Four digits of an artificial hand need a return spring in their outer joints. One design should serve all, 200 a year.

The spring lies along the joint's axis. The inner segment grips it at the middle, over 2 mm. The outer segment is a fork that holds it on both sides from 5.8 mm out to its skin at 8.9 mm. Between grip and fork there is a round space of 5.2 mm diameter.

It should turn the joint open with about 10 N mm when the hand is open, and resist with no more than about 45 N mm when it is shut. In the hardest-worked joint it is already twisted by 30° at the open stop, and the joint then swings 65°. In the other three it starts at 23°. It also keeps the joint's open bearings from falling apart, but carries no grip load.

The fitter must be able to push in a new one from the side. The workshop can't mould or print rubber.

A flat bar in torsion needs no mould and no eyes at its ends. It is cut from 1.5 mm polyurethane sheet of 95 Shore A, 4.5 mm wide, which goes into the 5.2 mm space with room to turn.

On each side about 4.8 mm is free to twist. At 95°, or 1.66 rad, the surface shears by 1.66 × 1.5 ÷ 4.8 = 52%. A thicker bar would strain more in the same length. With a shear modulus of about 15 MPa, the return torque is estimated at 10 N mm at 23°, 13 at 30° and 41 at 95°, and is to be measured.

The bar is 18.4 mm long. Its last 0.8 mm is a blunt nose that leads it through the slots. The other 17.6 mm has full width and fills both sides of the fork, where it is glued. Pliers push it in from one side until it lies flush there. The nose then stands about 0.7 mm out of the far side, and is cut off flush when the glue has set.

CAD program (CadQuery, mm):

```python
"""Short hinge."""

import cadquery as cq

HINGE_W, HINGE_T, HINGE_NOSE = 4.5, 1.5, 0.8
HINGE_SHORT = 18.4


def make_hinge(length):
    """Return spring of a joint: a flat rubbery bar that twists. Pliers push it in nose first and wind it through the inner segment; glued in both sides of the fork, it keeps the joint's open bearings together.

    It runs along y from its rear end to its nose, which is cut off flush with the fork when the glue has set. The joint's middle lies at y = 8.8."""
    half = HINGE_W / 2
    side = [(half, 0), (half, length - HINGE_NOSE), (half - HINGE_NOSE, length)]
    return (
        cq.Workplane("XY")
        .polyline([*side, *((-x, y) for x, y in reversed(side))])
        .close()
        .extrude(HINGE_T / 2, both=True)
    )


def make_short_hinge():
    return make_hinge(HINGE_SHORT)


result = make_short_hinge()
```
